- A lift-out basket in the filler of a 50 L spray tank; it stops straw, lumps and can seals as the operator pours.
- Datum: top face of the filler neck, on its axis.
- Neck: 100 mm bore, opened to 106 mm for the top 2 mm. The cap's flat gasket closes down on the top face.
- The neck ends 24 mm below the datum; under it the tank is open for more than 300 mm.
- Particles over 2 mm must stay out. A finer filter follows at the outlet.
- A 20 L can should go through in a minute.
- Pesticide and liquid fertiliser; rinsed by hose.
- 300 a year.

Polypropylene resists the liquids and rinses clean, and one moulding avoids a glued-in mesh that could come loose in the tank.

The rim is 105.4 mm across and 1.8 mm thick. It lies in the neck's recess and stays 0.2 mm below the top face, so the gasket seals on the neck and not on the basket.

The basket reaches 61 mm below the datum and holds a surge while pouring. Its wall tapers from 96.8 to 87.6 mm outside, so it comes free of the neck and leaves the mould's core. The sunk rim and the smooth wall give gloved fingers no hold, so an upright tab stands on the blank middle of the floor. It is 20 mm wide at its foot and 50 mm high, and ends 9 mm below the datum. It thins from 2.5 to 1.6 mm toward its top, so it too leaves the core.

The floor has 24 radial slots, 22 × 1.6 mm, narrower than the 2 mm limit. Together they open 845 mm². At 20 L/min the liquid passes at 0.4 m/s, which needs only some 20 mm of head. All slots lie in the floor, along the mould's pull, so the tool needs no slides.

While a can is poured, 20 L/min of air must leave the tank through the neck, and the liquid covers every slot. A whole rim would close the neck, so air and liquid would take turns, the pour would gulp, and the basket couldn't be counted on to pass a can in a minute. So the rim has six notches, each 20 mm wide and cut in as far as the wall, and the top of the wall stands 1.6 mm inside the neck's bore. That leaves 192 mm² at the notches, which the air passes at 1.7 m/s with less than 1 mm of head. The rim has 0.3 mm of play in its recess, so the gap can grow to 1.9 mm on one side, which still keeps out particles over 2 mm. The notches too lie along the mould's pull.

The part in CadQuery (millimetres):

```python
"""Strainer. z points up; the origin lies on the neck's axis, 21 mm below its top face, the brief's datum."""

import cadquery as cq

NECK_BORE = 100
NECK_H = 21

STRAINER_FLOOR = -40
AIR_GAP = 1.6  # between the top of the wall and the neck's bore; under 2 even with the rim's play

r = NECK_BORE / 2
basket = (
    cq.Workplane("XZ")
    .polyline([
        (r + 2.7, NECK_H - 2),
        (r + 2.7, NECK_H - 0.2),
        (r - AIR_GAP - 1.7, NECK_H - 0.2),
        (r - 7.8, STRAINER_FLOOR + 1.8),
        (0, STRAINER_FLOOR + 1.8),
        (0, STRAINER_FLOOR),
        (r - 6.2, STRAINER_FLOOR),
        (r - AIR_GAP, NECK_H - 2),
    ])
    .close()
    .revolve(360, (0, 0, 0), (0, 1, 0))
)
basket = basket.edges("%CIRCLE").edges("<<Z[-2]").fillet(3)
basket = basket.edges("%CIRCLE").edges("<Z").fillet(4.8)

slots = (
    cq.Workplane("XY", origin=(0, 0, STRAINER_FLOOR))
    .polarArray(25, 0, 360, 24)
    .rect(22, 1.6)
    .extrude(1.8)
)

# notches in the rim, which let the tank's air out
rim = cq.Workplane("XY", origin=(0, 0, NECK_H - 2))
notches = (
    rim.polarArray(r, 30, 360, 6)
    .rect(10, 20)
    .extrude(2)
    .cut(rim.circle(r - AIR_GAP).extrude(2))
)

# the tab that lifts the basket out, rooted in the floor
tab = (
    cq.Workplane("XY", origin=(0, 0, STRAINER_FLOOR + 1))
    .rect(2.5, 20)
    .extrude(51, taper=0.5)
)

result = basket.cut(slots).cut(notches).union(tab)
```
